- Centres a drone's propeller on its motor stud. The hub is clamped from above, so the ring carries no driving torque.
- Hub: a recess in its underside, 6.6 mm across and 2.5 mm deep, with a 0.3 mm lead-in. The ring must stay in it when the propeller is taken off, without glue.
- Stud: 4 mm, plain over this height, with a 0.3 mm radius at its root, level with the hub's underside.
- Nothing may stand out below the hub, which sits on a flat face.
- The propeller weighs about 2 g and turns at up to 23,300 rpm.
- Recess sizes vary a little from one moulding to the next.
- Outdoors, 0 to 40 °C; 12,000 a year.

A ring this small, in this number, is a moulding. PA6 is tough enough to be squeezed into the hub without cracking.

A plain ring would be loose in one recess and too tight in the next. So eight flutes leave ribs about 1 mm wide, which stand 6.69 mm across. In the 6.6 mm recess they crush by 0.045 mm a side, and that holds the ring. The wall is 0.95 mm at the flutes.

The bore is 4.1 mm, so the propeller can sit 0.05 mm off centre. At full speed that shakes with 0.002 kg × 0.00005 m × (2,440/s)² = 0.6 N.

The ring is 2 mm high in a 2.5 mm recess. The 0.5 mm left below it clears the stud's root radius and the stub of the gate, which is on the underside. The upper outside edge is chamfered to enter the hub, and the lower bore edge to find the stud.

The model, in OpenSCAD:

```openscad
// Adapter ring.

$fn = 96;

EDGE = 0.3; // lead-in chamfers
ADAPTER_D = 6.6;
ADAPTER_H = 2;
ADAPTER_BORE = 4.1;
// the ribs between the ring's flutes are crushed in the hub
FLUTES = 8;
FLUTE_D = 3;
FLUTE_DEPTH = 0.3;
RIB_CRUSH = 0.09;
eps = 0.01;

module blank() {
    outer = (ADAPTER_D + RIB_CRUSH) / 2;
    bore = ADAPTER_BORE / 2;
    top_edge = EDGE - 0.05;
    rotate_extrude()
        polygon([
            [bore + EDGE, 0],
            [outer, 0],
            [outer, ADAPTER_H - top_edge],
            [outer - top_edge, ADAPTER_H],
            [bore, ADAPTER_H],
            [bore, EDGE]
        ]);
}

module adapter() {
    difference() {
        blank();
        for (i = [0 : FLUTES - 1])
            rotate([0, 0, (i + 0.5) * 360 / FLUTES])
                translate([(ADAPTER_D + FLUTE_D) / 2 - FLUTE_DEPTH, 0, -eps])
                    cylinder(d = FLUTE_D, h = ADAPTER_H + 2 * eps);
    }
}

adapter();
```
